A film roll hangs on a tube across the front of a laminator, and one of these arms carries each end of the tube. The arm is fixed inside a downward-open steel channel on top of the leg, against the flange nearer the machine's middle. Taking the leg's centreline and the channel's top face as datums, two M8 bolts pass through that flange 80 and 140 mm forward and 20 mm down. The tube is held by an M8 screw 316 mm forward and 18 mm down. The channel's sheet is 3 mm thick with a 3 mm inside bend, and it ends 175 mm forward; the post fills it up to 30 mm forward. Allow for the whole 150 N of a roll on one arm. The yearly need is 800, for indoor use.

This is a flat cantilever, so I cut it from 6.35 mm S235 plate by laser, tumble the edges and powder coat it. It needs no bends, and the same piece serves either side.

The load stands 176 mm in front of the nearer bolt: 150 x 176 = 26,400 N mm. The plate is 35 mm deep there, a section modulus of about 1,100 mm³ through the bolt's hole, so the stress is near 24 MPa. The bolts, 60 mm apart, see at most 150 x 236 / 60 = 590 N.

Inside the channel the arm's top edge is held down to 35 mm, which keeps it about 1 mm below the bend. From 2 mm beyond the channel's end it steps up to the full 40 mm, which puts more metal above the tube's screw. The rear end stops 60 mm from the leg's centre, well clear of the post. All three holes are 9 mm, and the lower front corner is cut off at a slant.

The part in FreeCAD (millimetres):

```python
"""Bar arm.

x = 0 is the leg's centreline, with forward as -x; y = 0 is the arm's lower edge,
42 mm below the top face of the channel, here called the saddle.
"""

import FreeCAD as App
import Part
from FreeCAD import Vector

CLEAR = {4: 4.5, 6: 6.6, 8: 9}  # clearance holes
HEAD_Z = 662
SADDLE_L = 350
SADDLE_T = 3.04
SADDLE_R = 3
ARM_T = 6.35
ARM_Z = 620
ARM_H = 40
ARM_ROOT = -60
ARM_TIP = -338
ARM_BOLT_YS, ARM_BOLT_Z = (-80, -140), 642
BAR_Y = -316
BAR_Z = 644

step, under_saddle = -SADDLE_L / 2 - 2, round(HEAD_Z - SADDLE_T - SADDLE_R - ARM_Z - 1)  # clears the saddle's bend

outline = [
    Vector(ARM_ROOT, 0, 0),
    Vector(ARM_ROOT, under_saddle, 0),
    Vector(step, under_saddle, 0),
    Vector(step - 4, ARM_H, 0),
    Vector(ARM_TIP, ARM_H, 0),
    Vector(ARM_TIP, 10, 0),
    Vector(BAR_Y, 0, 0),
]
arm = Part.Face(Part.makePolygon(outline + outline[:1])).extrude(Vector(0, 0, ARM_T))
arm = arm.makeFillet(2, [e for e in arm.Edges if e.BoundBox.ZLength > ARM_T / 2])

holes = [
    Part.makeCylinder(CLEAR[8] / 2, ARM_T + 2, Vector(x, y, -1))
    for x, y in [(y, ARM_BOLT_Z - ARM_Z) for y in ARM_BOLT_YS] + [(BAR_Y, BAR_Z - ARM_Z)]
]

result = arm.cut(holes)
Part.show(result)
```
